- Ties the front ends of two top rails in a farm carrier's upper frame, and keeps them parallel while the hood and its supports are off.
- The rails are 25.4 mm square tubes with their inner faces 593.2 apart. The bar fits between them. Datum: the rails' front ends.
- Room: the battery is hoisted straight up behind it and comes as close as 33.7 mm behind the datum.
- Load: a mechanic leaning on it, 500 N down at the middle.
- The finished frame is powder-coated and baked; afterwards outdoors under the hood.
- 100 a year.

Between two square tubes the simplest tie is a third of the same size, sawn to 593.2 mm and butted against their inner faces. With its front level with the rails' ends, a 25.4 mm bar leaves 8.3 mm to the rising battery.

A wall of 1.5 mm is enough. Taken as simply supported, 500 N at the middle makes 500 x 593/4 = 74 N m. The tube's section modulus is a little over 1,000 mm³, so the stress is about 70 MPa, far below what S235 bears.

Welding closes both ends against the rails, and the air inside would then swell in the coating oven and blow through the fresh powder or a weld pore. One 4.2 mm hole at mid-length lets it out. It is in the middle of an upright wall, where bending under a downward load stresses the steel least.

CAD program (OpenSCAD, mm):

```openscad
// Front bar. The origin is its middle; x runs along it, y to the rear and z up. The rails' front ends are at y = -12.7.

$fn = 96;

SKIN = 1.52;
RIVET_NUT_HEAD = 1.5;
TUBE = 25.4;
TUBE_WALL = 1.5;
BODY_Y = 325;
BODY_IN = BODY_Y - SKIN;
SILL_Y = BODY_IN - TUBE / 2;
FRAME_Y = SILL_Y - RIVET_NUT_HEAD;

size = TUBE;
wall = TUBE_WALL;
length = 2 * FRAME_Y - TUBE;

// Down along -z from the face at z = 0.
module drill(d, depth, above = 0.5) {
    translate([0, 0, -depth])
        cylinder(d = d, h = depth + above);
}

module rounded_square(size, r) {
    offset(r = r)
        square(size - 2 * r, center = true);
}

// Centred on the origin, along x.
module square_tube(size, wall, length) {
    rotate([90, 0, 90])
        linear_extrude(height = length, center = true)
            difference() {
                rounded_square(size, 1.5 * wall);
                rounded_square(size - 2 * wall, 0.5 * wall);
            }
}

difference() {
    square_tube(size, wall, length);
    translate([0, size / 2, 0])
        rotate([-90, 0, 0])
            drill(4.2, wall + 1);
}
```
